An M4 cap screw that locks a drone's folding arm has to swing 17.5 degrees to come off its catch, and this part is the pivot under its 7 mm head. It sits in a 6 mm cross hole through an aluminium ridge 14 mm wide, with a 4.4 mm slot in the middle for the screw, and passes the screw's 1,200 N into the ridge on both sides of that slot. Levers close over the ridge with 0.2 mm to spare at each side; the place is wet, and 600 are used a year.

The hole is round and the motion small, so a plain cross pin is enough. I turn it from stainless 303, which machines well and stands the water.

It is 5.95 mm in diameter and turns freely in the 6 mm hole. At 13.6 mm long it stays inside the ridge, clear of the lever. Both ends have 0.4 mm chamfers.

The screw's head needs a flat seat, so one side is milled down to 2 mm from the axis. A 4.1 mm hole runs square to the flat, so the M4 screw passes through and the pin cannot slide out while the screw is in place.

The fillet under an M4 head is up to 4.7 mm across, so it would ride on a sharp edge at the hole and hold the head off its seat. A 0.3 mm chamfer opens the hole to 4.7 mm at the flat and clears the fillet. That is wider than the flat, which measures 4.4 mm, so the head bears on two lands, one toward each end of the pin. Together they give it about 12 mm²: 1,200 N / 11.6 mm² = 103 MPa, which 303 takes.

CAD program (build123d, mm):

```python
"""Trunnion."""

import math
from build123d import *

LEAD = 0.4  # chamfer at both ends of the pin
PAD_Z = 7
DRAW_D = 4
PIVOT_PLAY = 0.05
TRUNNION_D = 6
TRUNNION_FLAT = 2
HEAD_LEAD = 0.3  # chamfer of the hole at the flat, clears the fillet under the screw's head
ADD = Mode.ADD
CUT = Mode.SUBTRACT


def level(z):
    return Plane.XY.offset(z)


def across(x):
    """Sketch plane (y, z) at x, facing +x."""
    return Plane.YZ.offset(x)


def outline(points, plane=Plane.XY, radius=0):
    """A polygon as a face on the plane; a third number on a point rounds that corner."""
    spots, edges, ends = [Vector(p[:2]) for p in points], [], []
    for k, corner in enumerate(spots):
        back, on = (spots[k - 1] - corner).normalized(), (spots[(k + 1) % len(spots)] - corner).normalized()
        r, half = points[k][2] if len(points[k]) > 2 else radius, math.radians(back.get_angle(on)) / 2
        ends.append([corner + way * (r / math.tan(half)) for way in (back, on)])
        edges.append([Edge.make_three_point_arc(ends[k][0], corner + (back + on).normalized() * (r / math.sin(half) - r), ends[k][1])] if r else [])
    for k, arc in enumerate(edges):
        start, end = ends[k][1], ends[(k + 1) % len(spots)][0]
        arc += [Edge.make_line(start, end)] if (end - start).length > 1e-6 else []
    face = Face(Wire([e for run in edges for e in run]))
    return plane * (face if face.normal_at().Z > 0 else -face)


def prism(points, plane, amount, mode=ADD, radius=0):
    extrude(outline(points, plane, radius), amount, dir=plane.z_dir, mode=mode)


def block(plane, u, v, amount, mode=ADD, radius=0):
    prism([(u[0], v[0]), (u[1], v[0]), (u[1], v[1]), (u[0], v[1])], plane, amount, mode, radius)


def pegs(plane, spots, diameter, amount, mode=ADD):
    with BuildSketch(plane) as sketch:
        with Locations(*spots):
            Circle(diameter / 2)
    extrude(sketch.sketch, amount, dir=plane.z_dir, mode=mode)


def holes(plane, spots, diameter, amount):
    pegs(plane, spots, diameter, amount, CUT)


def span(width, at=0):
    return at - width / 2, at + width / 2


O = [(0, 0)]
TRUNNION_L = 2 * PAD_Z - 0.4

with BuildPart() as part:
    pegs(level(-TRUNNION_L / 2), O, TRUNNION_D - PIVOT_PLAY, TRUNNION_L)
    chamfer(part.edges().filter_by(GeomType.CIRCLE), LEAD)
    block(across(TRUNNION_FLAT), span(TRUNNION_D), span(TRUNNION_L), TRUNNION_D, CUT)
    holes(across(-TRUNNION_D), O, DRAW_D + 0.1, 2 * TRUNNION_D)
    mouth = (DRAW_D + 0.1) / 2 + HEAD_LEAD  # radius at the flat; it runs out over the flat's long edges, so a cone cuts it
    add(Solid.make_cone(mouth - 1, mouth + 1, 2, across(TRUNNION_FLAT - 1)), mode=CUT)

result = part.part
```
